The shoulder of a robot arm turns on this piece, which joins the gear's output to the upper arm and passes up to 841 N m. Its datum is the shoulder axis, z along it from the middle plane and x toward the arm: two bearings of 156 mm outside, 8 wide, have their outer faces at z = ±53, held by 177 mm rings at z = ±55 with sixteen M3 screws on 170; the gear's 102 mm cup seats at z = -2.6 with eight M10 on a 50 mm circle and a 32 mm pilot bore, and a 10 × 19 × 5 bearing for its greased input shaft lies at z = -4.6 to 0.4. The joint's encoder ring, 150.9 mm outside and 5 wide, is bonded into the bore at z = -42.5 to -37.5. The arm's flange, 106 × 100 mm, meets it at x = 100 with a 63.9 mm square spigot and 24 M4 screws, 14 mm apart in rows at y = ±48 and z = ±45.5; a 7 mm cable leaves at z = -22, and 60 are built a year.

Both bearing seats, the gear's seat and the arm's face have to stay true to each other, so I mill one block of 7075 and weld nothing. A web across the middle takes the gear cup. It is 6 mm thick, and 12 under the bolts. Eight M10 at about 48 kN hold 8 × 48,000 × 0.15 × 0.025 = 1,440 N m by friction, against 841. The seat for the small bearing is blind, and the eight M10 threads, which run right through the web, are sealed with anaerobic compound, so the grease stays on the gear's side.

Behind each bearing ledge the bore is undercut to 167 mm. That leaves a 5 mm wall and saves about 0.75 kg. The neck matches the arm's flange, and its M4 threads are 9.2 mm deep. At full torque the hardest-pulled screw sees some 1.2 kN. The 64 mm square socket is 12 mm deep, and a 16 mm hole beside the web lets the cable out with a rubber grip.

The model, in FreeCAD:

```python
"""Root drum."""

import math
import FreeCAD as App
import Part
from FreeCAD import Vector

THREAD_PITCH = {2: 0.4, 2.5: 0.45, 3: 0.5, 4: 0.7, 5: 0.8, 6: 1, 8: 1.25, 10: 1.5}
LEAD_IN = 0.4  # chamfer on turned edges, bores and spigots
SLIP = 0.04  # a pilot is so much under its bore
H7_FIT = 0.02  # every outer ring slides into a seat that is so much over it; an output bearing's is clamped there, a fast one's bonded
END_PLAY = 0.2  # behind the second bearing of a fast shaft, so that the shoulders can't pinch the pair


class GEAR_40:
    width = 17
    cup = 28.6
    boss = 64
    bore = 32
    boss_pcd = 50
    bolt = 10


BOSS_SCREWS = 8
BALL = {"6800": (10, 19, 5)}


class J2:
    """Stations across a pitch joint. z = 0 is the arm's middle plane, and x points to the arm. web: its thickness, and that of its boss."""
    gear = GEAR_40
    race = (140, 156, 8)
    tail = "6800"
    drum = 177
    half = 55
    ring_screws = (170, 3, 0)
    web = (6, 12)
    plate_z = 67
    race_z = half - 2 - race[2]  # inner face of each bearing
    hub_t = plate_z - race_z + 2
    spline_z = plate_z - hub_t - gear.width
    web_z = spline_z - gear.cup
    room = race[1] - 5  # the drum's bore behind its bearings


RING_SCREWS = 16


class NECK:
    x = 100
    high = 106
    wide = 100
    socket = 64
    floor = 88
    screws = (48, 45.5)
    pitch = 14


class ROOT_RELIEF:
    """The root drum is undercut behind its bearing seats"""
    d = 167
    ledge = 6


CABLE_Z, CABLE_HOLE = -22, 16  # the harness leaves each drum on the far side of its web
FLIP = App.Placement(Vector(), App.Rotation(Vector(1, 0, 0), 180))
FROM_FRONT = App.Rotation(Vector(1, 1, 1), 120)  # z along the link, x across it


def polar(radius, angle):
    return radius * math.cos(math.radians(angle)), radius * math.sin(math.radians(angle))


def circle_of(pcd, count, z, start=0):
    """Places on a bolt circle."""
    return [App.Placement(Vector(*polar(pcd / 2, start + 360 * k / count), z), App.Rotation()) for k in range(count)]


def revolved(*points):
    """Turns a closed section (radius, height) about the z axis."""
    corners = [Vector(r, 0, z) for r, z in points]
    return Part.Face(Part.makePolygon(corners + corners[:1])).revolve(Vector(), Vector(0, 0, 1), 360)


def tap(places, thread, depth):
    """Blind threads, drilled two pitches deeper."""
    core, end = (thread - THREAD_PITCH[thread]) / 2, depth + 2 * THREAD_PITCH[thread]
    hole = revolved((0, 0), (thread / 2, 0), (thread / 2, -depth), (core, -depth), (core, -end),
                    (0, -end - core * math.tan(math.radians(20))))
    return [hole.transformed(place.toMatrix()) for place in places]


def drum_bores(j):
    """The inside of a drum: a bearing seat at each end, and the web that takes the flexspline"""
    gear, (web, boss), (_, tail, width) = j.gear, j.web, BALL[j.tail]
    seat, room, relief = (j.race[1] + H7_FIT) / 2, j.room / 2, ROOT_RELIEF.d / 2
    ledge = j.plate_z - j.hub_t - ROOT_RELIEF.ledge
    low, top = j.web_z - boss, j.web_z + 3
    pilot, hub = (gear.bore - SLIP) / 2, (gear.boss + 6) / 2
    ball, shoulder = (tail + H7_FIT) / 2, (tail - 2) / 2
    upper = revolved(
        (0, j.half), (seat + LEAD_IN, j.half), (seat, j.half - LEAD_IN), (seat, j.race_z),
        (room, j.race_z), (room, ledge), (relief, ledge), (relief, j.web_z),
        (pilot, j.web_z), (pilot, top - LEAD_IN), (pilot - LEAD_IN, top),
        # blind, to keep the grease in; its shoulder takes the wave generator's pull
        (ball + LEAD_IN, top), (ball, top - LEAD_IN), (ball, top - width - END_PLAY),
        (shoulder, top - width - END_PLAY), (shoulder, top - width - 1.5), (0, top - width - 1.5))
    lower = revolved(
        (0, low), (hub - LEAD_IN, low), (hub, low + LEAD_IN), (hub, j.web_z - web),
        (relief, j.web_z - web), (relief, -ledge), (room, -ledge), (room, -j.race_z),
        (seat, -j.race_z), (seat, -j.half + LEAD_IN), (seat + LEAD_IN, -j.half), (0, -j.half))
    return [upper, lower]


def neck_screws(x):
    row = [NECK.pitch * (k - 2.5) for k in range(6)]
    y, z = NECK.screws
    return [App.Placement(Vector(x, *point), FROM_FRONT)
            for along in row for point in ((y, along), (-y, along), (along, z), (along, -z))]


j, n = J2, NECK

# Outline of drum and neck, with a fillet where they meet
radius, blend, side = j.drum / 2, 8.5, n.high / 2
cy = side + blend
cx = math.sqrt((radius + blend) ** 2 - cy ** 2)
on_drum = (cx * radius / (radius + blend), cy * radius / (radius + blend))
on_neck = (cx, side)
middle_angle = (math.degrees(math.atan2(-cy, -cx)) - 90) / 2
dx, dy = polar(blend, middle_angle)
middle = (cx + dx, cy + dy)


def above(point):
    return Vector(point[0], point[1], -n.wide / 2)


def below(point):
    return Vector(point[0], -point[1], -n.wide / 2)


shape = Part.Wire([
    Part.Arc(above(on_drum), above((-radius, 0)), below(on_drum)).toShape(),
    Part.Arc(below(on_drum), below(middle), below(on_neck)).toShape(),
    Part.LineSegment(below(on_neck), below((n.x, side))).toShape(),
    Part.LineSegment(below((n.x, side)), above((n.x, side))).toShape(),
    Part.LineSegment(above((n.x, side)), above(on_neck)).toShape(),
    Part.Arc(above(on_neck), above(middle), above(on_drum)).toShape(),
])
drum = Part.Face(shape).extrude(Vector(0, 0, n.wide))
rim = j.half - n.wide / 2
drum = drum.multiFuse([
    Part.makeCylinder(radius, rim, Vector(0, 0, n.wide / 2)),
    Part.makeCylinder(radius, rim, Vector(0, 0, -j.half)),
]).removeSplitter()

for tool in drum_bores(j):
    drum = drum.cut(tool)

# Bolts through the web's boss
bolt = Part.makeCylinder(j.gear.bolt / 2, j.web[1] + 2, Vector(0, 0, -j.web[1] - 1))
drum = drum.cut([bolt.transformed(place.toMatrix()) for place in circle_of(j.gear.boss_pcd, BOSS_SCREWS, j.web_z)])

ring_screws = circle_of(j.ring_screws[0], RING_SCREWS, j.half, j.ring_screws[2])
drum = drum.cut(tap(ring_screws + [FLIP * place for place in ring_screws], j.ring_screws[1], 7))

# Socket in the neck, and the harness's way out
depth = n.x - n.floor
socket = Part.makeBox(depth, n.socket, n.socket, Vector(n.floor, -n.socket / 2, -n.socket / 2))
socket = socket.makeFillet(8.5, [e for e in socket.Edges if e.Length < depth + 1])
drum = drum.cut(socket)
drum = drum.cut(Part.makeCylinder(CABLE_HOLE / 2, 28, Vector(n.x - 28, 0, CABLE_Z), Vector(1, 0, 0)))

drum = drum.cut(tap(neck_screws(n.x), 4, 9.2))

result = drum
Part.show(result)
```
